- Guards three motor leads where they pass through a machined hole in an aluminium housing.
- Leads: 3.2 over the insulation, with crimped contacts 5.2 across already on them; they are drawn back and forth through the hole during assembly.
- Hole: 21 diameter, entered from a flat outer face, which is the datum. The inner face is a cylinder, so the wall is 5.25 thick at the hole's middle line and 5.9 at its sides.
- Inside, a circuit board's edge lies 9.5 below the datum.
- Outside, another lead crosses close over the hole, and the end of its terminal lies 12.4 from the hole's axis; stay within 2 of the face and 24.5 across.
- It must go in from outside by hand and stay in while leads are pulled.
- Coils nearby reach 150 C. Yearly quantity: 5,000.

Heat from coils at 150 C and fitting by hand both point to silicone, moulded in one piece.

The bore is 18. Three 5.2 contacts side by side need a circle of 11.2, so they pass together with room to spare. That leaves a 1.5 wall in the 21 hole, soft enough to fold inward as the barb goes through.

The neck is 6.3 long because the housing is thickest, 5.9, at the hole's sides; a neck cut for the 5.25 middle would not let the barb open there. The barb stands 0.7 proud, with a long taper below to lead it in and a short slope above to hold. The end reaches 8.3 down, 1.2 clear of the board.

Outside, a 24 flange only 1.2 thick stops it from being pulled through. The bore's edges are rounded where the leads bend.

The part in build123d (millimetres):

```python
"""Lead grommet."""

from build123d import *

LEAD_HOLE = 21
GROMMET_BORE = 18
GROMMET_D = 24
GROMMET_T = 1.2
GROMMET_NECK, GROMMET_L, GROMMET_BARB = 6.3, 8.3, 0.7


def outline(points, plane=Plane.XY):
    """A polygon; a third number rounds that corner."""
    with BuildSketch(plane) as sketch:
        Polygon(*[p[:2] for p in points], align=None)
        for p in points:
            if len(p) > 2:
                fillet(sketch.vertices().sort_by_distance(p[:2])[0], p[2])
    return sketch.sketch


def half_section(points):
    """Radius and height, to be revolved about z."""
    return outline(points, Plane.XZ)


a, b = GROMMET_BORE / 2, LEAD_HOLE / 2
with BuildPart() as grommet:
    revolve(half_section([(a, -GROMMET_L, 0.5), (b - 0.3, -GROMMET_L), (b + GROMMET_BARB, -GROMMET_NECK - 0.4), (b, -GROMMET_NECK), (b, 0), (GROMMET_D / 2, 0), (GROMMET_D / 2, GROMMET_T), (a, GROMMET_T, 0.8)]), Axis.Z)

result = grommet.part
```
